The housing carries a CNC rotary table and bolts it to the machine bed. 1,200 a year. Datum: sole, below the spindle's face; x right, y back, z up, mm.

- Spindle axis z 105: bearing 120 × 16 from y 31, behind a 152 front ring; bearing 78 × 10 from y 101; seal 80 × 8 from y 114.5.
- Clamp discs, 143 across, from y 123; rear plate, 168 across, seats at y 135.
- Worm sleeve along x at y 77, z 45: diameters 54 and 46, flange seat x −74.5.
- Worm wheel: 96 across, y 66 to 84, in oil to z 96.
- Right face x 92: motor plate, cover, G1/8 valve and switches; gears 58 and 30 across at y 75, z 45 and 87.
- Inspection cap, 55 across, upper left.
- Bed: 14 mm T-slots 63 apart, M12 bolts.

Loads: 8.8 kN backward thrust, 230 N m holding torque. Coolant outside.

A solid block of 182 × 170 × 195 mm would weigh 43 kg, so the housing is sand cast in iron and machined where parts seat. The outline has 1 degree of draft from a parting at y 126 and 2.5 mm of stock on sole, right side and back.

The oil room's walls are about 14 mm thick above and 19 mm at the left. Behind the front bearing stands a 6 mm lip; 8.8 kN shears it at 8,800/(π × 120 × 6) = 3.9 MPa.

The sleeve's two seats differ in diameter, and each has a 30 degree lead-in, so that each O-ring is squeezed only at its own seat. The toe has one open bolt slot on the centre line. The 18 mm heel has two at x ±63, which meet the neighbouring T-slots. The drain's sill is level with the oil room's floor, so the old oil runs out.

CAD program (CadQuery, mm):

```python
"""Housing. Here the sole lies at z 4, so heights are 4 mm greater than the brief's."""

import cadquery as cq
from math import cos, radians, sin, tan

X, Y, Z = cq.Vector(1, 0, 0), cq.Vector(0, 1, 0), cq.Vector(0, 0, 1)
PITCH = {3: 0.5, 4: 0.7, 5: 0.8, 6: 1, 8: 1.25}
CLEAR = {3: 3.4, 4: 4.5, 5: 5.5, 6: 6.6}
G18_D, G18_PITCH = 9.728, 0.907  # G1/8, ISO 228
POINT = 0.3  # height of a drill's point, in diameters


def tapped(at, way, m, depth):
    return at, way, m, depth, PITCH[m]


def circle(d, angles, z=0):
    return [cq.Vector(d / 2 * cos(radians(a)), d / 2 * sin(radians(a)), z) for a in angles]


def spaced(n, first=0):
    return [first + 360 * k / n for k in range(n)]


def seen_from(frame, points):
    return [frame.toWorldCoords(p) for p in points]


SOLE, CENTRE_HEIGHT, WORM_Y, WORM_CENTRES = 4, 105, 75, 60  # the guide keys stand out under the sole
GEAR_MODULE = 1
PINION_TEETH = 28
GEAR_TEETH = 56
AXIS_Z = SOLE + CENTRE_HEIGHT
WORM_Z = AXIS_Z - WORM_CENTRES
MOTOR_Z = WORM_Z + GEAR_MODULE * (PINION_TEETH + GEAR_TEETH) / 2
SPINDLE_LINE = cq.Plane(origin=cq.Vector(0, 0, AXIS_Z), xDir=X, normal=Y)
LEFT, RIGHT, TOP, FRONT, BACK, CORNER_R, EDGE_R = -76, 92, 183, 22, 135, 74, 3
SIDE_X, SIDE_Y, SIDE_SLOPE = 77, 16, 3  # the flange that takes the cover
FLANGE_R, FLANGE_Y, BLEND_R = 90, 120, 4  # the round flange at the back
FOOT_Y, FOOT_Z, LEDGE_Z = -10, 22, 24.5
SLOT_W, SLOT_Y, NUT_SEAT_D, NUT_SEAT_Z = 15, 4, 26, 20  # for an M12 T-bolt
HEEL_Y, HEEL_SLOT_X, HEEL_SLOT_Y = 160, 63, 148  # two more T-bolts, or strap clamps, hold the heel down
DRAFT, STOCK, PARTING = 1, 2.5, 126
ROOM_X, ROOM_Y, ROOM_Z, ROOM_R = (-58, 58), (53, 100), (25, 170), 12  # the oil room; its floor is level with the drain's sill
OIL_Z, GLASS_D, GLASS_PITCH, GLASS_SEAT_D = 100, 16, 1.5, 24  # the oil covers the mesh, and both spindle bearings dip in it
WEEP_Y, WEEP_Z, WEEP_D, WEEP_PITCH, WEEP_SEAT_D = 127, 38.5, 10, 1, 22  # the clamp chamber's drain
DRAIN, DRAIN_SEAT_D, DRAIN_D, DRAIN_PITCH = cq.Vector(48, 25, 30), 24, 12, 1.5
KEY_W = 14
KEY_H = 8
KEY_YS = (28, 147)
RING_D, RING_SEAT, RING_FLAT, RING_CIRCLE, SEAT_PLAY = 152, 24, 69.5, 139, 0.5
RING_ANGLES = [quarter + a for quarter in spaced(4) for a in (25, 65)]
MAIN_BEARING, MAIN_Y, MAIN_SHOULDER_D = (80, 120, 16), 31, 108
REAR_BEARING = (60, 78, 10)
REAR_SEAL, REAR_SEAL_Y = (60, 80, 8), 114.5
MAIN_END = MAIN_Y + MAIN_BEARING[2]
BRAKE_Y = 123
BRAKE_D = 144
STATOR_CIRCLE = 132
STUDS = 4
STUD_SUNK = 10
PLATE_CIRCLE = 156
SPRING_D = 8
SPRING_Y = 113
SPRING_CIRCLE = 130
AIR_ANGLE = -22.5
AIR_D = 5
VALVE_Y = 71
SWITCH_YS = (93, 113)
VENT_Y = 125
AIR = seen_from(SPINDLE_LINE, circle(PLATE_CIRCLE, [AIR_ANGLE], BACK))[0]
SLEEVE_D = 54
SLEEVE_NOSE_D, SLEEVE_STEP = 46, -40  # the sleeve is stepped: each O-ring touches nothing until it meets its own lead-in
SLEEVE_SEATS = [(SLEEVE_D, 55.5, -68, SLEEVE_STEP + 1), (SLEEVE_NOSE_D, 49, 59, RIGHT)]  # diameter, the relief's before it, start, end
ECCENTRIC = 2
SLEEVE_LINE = cq.Plane(origin=cq.Vector(0, WORM_Y + ECCENTRIC, WORM_Z), xDir=Z, normal=X)
GEAR_ROOM_X, GEAR_ROOM_D, PINION_ROOM_D = 70, 61, 36
CAP_D = 74
CAP_SEAT = -74.5
CAP_CIRCLE = 63
JACK_X = -70.5
JACK_Z = 20
CAP_ANGLES = spaced(6, 30)
LID_D, LID_Y, LID_R, LID_ANGLE, LID_BORE, LID_DEEP, LID_CIRCLE = 55, 68, 75.5, 50, 26, 22, 42
LID_WAY = cq.Vector(-sin(radians(LID_ANGLE)), 0, cos(radians(LID_ANGLE)))
LID_SEAT = cq.Plane(origin=cq.Vector(0, LID_Y, AXIS_Z) + LID_WAY * LID_R, xDir=Y, normal=LID_WAY)
COVER_BOLTS_W = 104
COVER_BOLTS_Z = (12.5, 176.5)

# Like holes: their mouths, the way in, diameter and depth; pitch if tapped, sink if counterbored.
FRONT_HOLES = {
    "ring screws": tapped(seen_from(SPINDLE_LINE, circle(RING_CIRCLE, RING_ANGLES, RING_SEAT)), Y, 6, 13),
    "drain port": ([DRAIN], Y, DRAIN_D, 14, DRAIN_PITCH),
    "drain passage": ([DRAIN], Y, DRAIN_D - DRAIN_PITCH, ROOM_Y[0] - DRAIN.y + 3),
}
BACK_HOLES = {
    "rear plate screws": tapped(seen_from(SPINDLE_LINE, circle(PLATE_CIRCLE, spaced(8), BACK)), -Y, 5, 9),
    "disc studs": tapped(seen_from(SPINDLE_LINE, circle(STATOR_CIRCLE, spaced(STUDS), BRAKE_Y)), -Y, 5, STUD_SUNK + 1.5),
    "spring pockets": (seen_from(SPINDLE_LINE, circle(SPRING_CIRCLE, spaced(STUDS, 180 / STUDS), BRAKE_Y)), -Y,
                       SPRING_D + 0.5, 0, 0, (SPRING_D + 0.5, BRAKE_Y - SPRING_Y)),
}
AIR_PASSAGE = ([AIR], -Y, AIR_D, BACK - VALVE_Y + 2)
AIR_PORTS = [cq.Vector(RIGHT, y, AIR.z) for y in (VALVE_Y, *SWITCH_YS)]
RIGHT_HOLES = {
    "cover screws": tapped([cq.Vector(RIGHT, WORM_Y + s * COVER_BOLTS_W / 2, z) for z in COVER_BOLTS_Z for s in (-1, 1)], -X, 6, 11),
    "motor plate screws": tapped([cq.Vector(RIGHT, WORM_Y + s * y, z) for y, z in ((29, 28), (36, MOTOR_Z)) for s in (-1, 1)], -X, 5, 13),
    "earth screws": tapped([cq.Vector(RIGHT, y, 162) for y in (85, 55)], -X, 4, 8),
    "air ports": (AIR_PORTS, -X, G18_D, 9, G18_PITCH),
    "air cross holes": (AIR_PORTS, -X, AIR_D, RIGHT - AIR.x + 2),
    "clamp vent": ([cq.Vector(RIGHT, VENT_Y, AXIS_Z + 10)], -X, 3, RIGHT - BRAKE_D / 2 + 2),
}
GLASS, WEEP = cq.Vector(CAP_SEAT, WORM_Y, OIL_Z), cq.Vector(CAP_SEAT, WEEP_Y, WEEP_Z)
LEFT_HOLES = {
    "cap screws": tapped(seen_from(SLEEVE_LINE, circle(CAP_CIRCLE, CAP_ANGLES, CAP_SEAT)), X, 4, 9),
    "sight glass": ([GLASS], X, GLASS_D, ROOM_X[0] - CAP_SEAT - 1, GLASS_PITCH),
    "clamp drain port": ([WEEP], X, WEEP_D, 9, WEEP_PITCH),
    "clamp drain passage": ([WEEP], X, 7, 68),
}
LID_TAPS = tapped(seen_from(LID_SEAT, circle(LID_CIRCLE, spaced(4, 45))), -LID_WAY, 4, 9.5)
KEY_TAPS = tapped([cq.Vector(0, y, KEY_H) for y in KEY_YS], Z, 5, 8.5)
BACKLASH_TAPS = ([cq.Vector(JACK_X, FRONT - 2, WORM_Z + s * JACK_Z) for s in (-1, 1)], Y, 4, 43, PITCH[4], (CLEAR[4], 26))


def turned(line, places, way):
    """Like turned pieces, one at each place, from an outline of (diameter, distance along the way)."""
    outline = [(0, line[0][1]), *[(d / 2, z) for d, z in line], (0, line[-1][1])]
    piece = cq.Workplane("XZ").polyline(outline).close().revolve(360, (0, 0, 0), (0, 1, 0)).val()
    return cq.Workplane().newObject([piece.moved(cq.Location(cq.Plane(origin=p, normal=way))) for p in places])


def bore(at, way, d, depth, lead_in=0):
    """The cutter for a flat-bottomed bore."""
    mouth = [(d + 2 * lead_in, 0), (d, lead_in)] if lead_in else [(d, 0)]
    return turned(mouth + [(d, depth)], [at], way)


def drill(at, way, d, depth, pitch=0, sink=()):
    """The cutters for like holes; under a thread the drill leaves two pitches for the tap's lead."""
    drill_d, drill_depth = round((d - pitch) * 20) / 20, depth + 2 * pitch
    steps = sorted({(drill_d, drill_depth), (d, depth), sink or (drill_d, drill_depth)}, reverse=True)
    line, z = [], 0
    for step_d, step_z in steps:
        if step_z > z:
            line += [(step_d, z), (step_d, step_z)]
            z = step_z
    if depth:
        line.append((0.02, z + POINT * drill_d))
    return turned(line, at, way)


def rectangle(left, low, right, high):
    return cq.Sketch().polygon([(left, low), (right, low), (right, high), (left, high), (left, low)])


def drafted(outline, y):
    """A casting's outline, given at the parting, drawn in by the draft towards y."""
    return cq.Workplane("XZ", origin=(0, PARTING, 0)).placeSketch(outline).extrude(PARTING - y, taper=DRAFT)


GROWTH = (PARTING - FRONT) * tan(radians(DRAFT))  # of the outline, from the front wall to the parting


def housing_outside():
    """The outside of the casting, with its machining stock."""
    outline = (
        rectangle(LEFT - GROWTH, SOLE - STOCK - GROWTH, RIGHT + STOCK + GROWTH, TOP + GROWTH)
        .vertices("<X and >Y")
        .fillet(CORNER_R + GROWTH)
    )
    foot = rectangle(LEFT - GROWTH + 0.2, SOLE - STOCK - GROWTH + 0.2, SIDE_X + GROWTH, LEDGE_Z + GROWTH)

    # the front wall lies back from the side flange
    step = (
        cq.Workplane("XY", origin=(0, 0, -TOP))
        .polyline([(2 * LEFT, 0), (SIDE_X, 0), (SIDE_X, SIDE_Y), (SIDE_X - SIDE_SLOPE, FRONT), (2 * LEFT, FRONT)])
        .close()
        .extrude(3 * TOP)
        .edges("|Z")
        .edges(cq.selectors.NearestToPointSelector((SIDE_X - SIDE_SLOPE, FRONT, TOP / 2)))
        .fillet(EDGE_R)
    )
    body = (
        drafted(outline, SIDE_Y)
        .union(drafted(outline, BACK + STOCK))
        .cut(step)
        .edges()
        .filter(lambda e: abs(e.Center().y - FRONT) < 0.1 and e.Center().z > SOLE and e.Center().x < SIDE_X - 10)
        .fillet(EDGE_R)
    )

    toe = (
        drafted(foot, FOOT_Y)
        .edges()
        .filter(lambda e: e.Center().z > 10 and e.Center().y < PARTING - 1)
        .fillet(4)
    )

    lean = tan(radians(2 * DRAFT))
    flange = (
        cq.Workplane("XY", origin=(0, 0, AXIS_Z))
        .polyline([
            (0, FLANGE_Y),
            (FLANGE_R - (PARTING - FLANGE_Y) * lean, FLANGE_Y),
            (FLANGE_R, PARTING),
            (FLANGE_R - (BACK + STOCK - PARTING) * lean, BACK + STOCK),
            (0, BACK + STOCK),
        ])
        .close()
        .revolve(360, (0, 0, 0), (0, 1, 0))
        .faces("<Y")
        .edges()
        .fillet(2)
    )

    # between the body and the back flange
    disc = cq.Workplane("XZ", origin=(0, PARTING, AXIS_Z)).circle(2 * FLANGE_R).extrude(PARTING - FLANGE_Y)
    blend = (
        drafted(outline, FLANGE_Y - 2 * BLEND_R)
        .union(disc)
        .edges()
        .filter(lambda e: abs(e.Center().y - FLANGE_Y) < 0.1 and e.Length() < 4 * FLANGE_R)
        .fillet(BLEND_R)
        .intersect(cq.Workplane("XZ", origin=(0, FLANGE_Y + 1, AXIS_Z)).circle(FLANGE_R - 2.5).extrude(FLANGE_Y + 1))
    )

    # the wall blends into the foot
    length = SIDE_X - LEFT - 7
    fill = (
        cq.Workplane("YZ", origin=(LEFT + 6, FRONT - 4, LEDGE_Z - 1))
        .rect(5, 5, centered=False)
        .extrude(length)
        .cut(cq.Workplane("YZ", origin=(LEFT + 6, FRONT - 4, LEDGE_Z + 3.9)).circle(4).extrude(length))
    )
    return body.union(blend).union(flange).union(toe).union(drafted(foot, HEEL_Y)).union(fill)


def lid_boss():
    return cq.Workplane(LID_SEAT).workplane(offset=STOCK).circle(LID_D / 2 - 1).extrude(-14)


def oil_room():
    (left, right), (front, back), (low, high) = ROOM_X, ROOM_Y, ROOM_Z
    return (
        cq.Workplane("XY")
        .box(right - left, back - front, high - low, centered=False)
        .translate((left, front, low))
        .edges("|Y and (>X or <Z)")
        .fillet(ROOM_R)
        .edges("<X and >Z")
        .fillet(CORNER_R - ROOM_R)
        .faces("|Y")
        .edges()
        .fillet(EDGE_R)
    )


def ring_seat():
    below = cq.Workplane("XY").box(200, 60, 40).translate((0, RING_SEAT, AXIS_Z - RING_FLAT - SEAT_PLAY - 20))
    return (
        cq.Workplane("XZ", origin=(0, RING_SEAT, AXIS_Z))
        .circle(RING_D / 2 + SEAT_PLAY)
        .extrude(10)
        .cut(below)
        .edges("|Y and <Z")
        .fillet(11)
    )


housing = housing_outside().union(lid_boss()).cut(oil_room())

# sole and right side
housing = housing.intersect(
    cq.Workplane("XY").box(400, 400, 400, centered=(False, True, False)).translate((RIGHT - 400, 0, SOLE))
)

# the back, above and beside the heel
for corner in ((2 * LEFT, BACK, FOOT_Z), (SIDE_X, BACK, 0)):
    housing = housing.cut(cq.Workplane("XY").box(400, 40, 400, centered=False).translate(corner))
housing = housing.cut(
    cq.Workplane("XY")
    .pushPoints([(s * HEEL_SLOT_X, HEEL_SLOT_Y + 20) for s in (-1, 1)])
    .slot2D(40 + SLOT_W, SLOT_W, 90)
    .extrude(FOOT_Z)
)

# the foot's clamping pads
housing = housing.cut(
    cq.Workplane("XY").box(200, 40, 10, centered=(True, False, False)).translate((0, SIDE_Y - 40, FOOT_Z))
)
for width, z, high in ((SLOT_W, 0, FOOT_Z), (NUT_SEAT_D, NUT_SEAT_Z, 5)):
    housing = housing.cut(
        cq.Workplane("XY", origin=(0, SLOT_Y - 20, z)).slot2D(40 + width, width, 90).extrude(high)
    )
housing = housing.cut(
    cq.Workplane("XY").box(KEY_W, HEEL_Y - FOOT_Y, KEY_H, centered=(True, False, False)).translate((0, FOOT_Y, 0))
)

axis = SPINDLE_LINE.origin
housing = (
    housing
    .cut(bore(DRAIN, -Y, DRAIN_SEAT_D, 40))
    .cut(ring_seat())
    .cut(bore(axis + Y * RING_SEAT, Y, MAIN_BEARING[1], MAIN_END - RING_SEAT, 1))
    .cut(bore(axis, Y, MAIN_SHOULDER_D, ROOM_Y[0] + 1))
    .cut(bore(axis, Y, REAR_BEARING[1], BACK))
    .cut(bore(axis + Y * BRAKE_Y, -Y, REAR_SEAL[1], BRAKE_Y - REAR_SEAL_Y, 0.5))
    .cut(bore(axis + Y * BRAKE_Y, Y, BRAKE_D, BACK - BRAKE_Y))
    .cut(bore(SLEEVE_LINE.origin + X * CAP_SEAT, -X, CAP_D + 1, 10))
)
for d, relief, start, end in SLEEVE_SEATS:
    lead_in = (relief - d) / 2 / tan(radians(30))
    seat = [(relief, CAP_SEAT), (relief, start), (d, start + lead_in), (d, end)]
    housing = housing.cut(turned(seat, [SLEEVE_LINE.origin], X))
housing = (
    housing
    .cut(bore(GLASS, -X, GLASS_SEAT_D, 10))
    .cut(bore(WEEP, -X, WEEP_SEAT_D, 10))
    .cut(bore(cq.Vector(GEAR_ROOM_X, WORM_Y, WORM_Z), X, GEAR_ROOM_D, RIGHT))
    .cut(bore(cq.Vector(GEAR_ROOM_X, WORM_Y, MOTOR_Z), X, PINION_ROOM_D, RIGHT))
    .cut(bore(LID_SEAT.origin, LID_WAY, LID_D + 1, 10))
    .cut(bore(LID_SEAT.origin, -LID_WAY, LID_BORE, LID_DEEP, 1))
)
for holes in (*FRONT_HOLES.values(), *BACK_HOLES.values(), *RIGHT_HOLES.values(), *LEFT_HOLES.values(),
              AIR_PASSAGE, LID_TAPS, KEY_TAPS, BACKLASH_TAPS):
    housing = housing.cut(drill(*holes))

result = housing
```
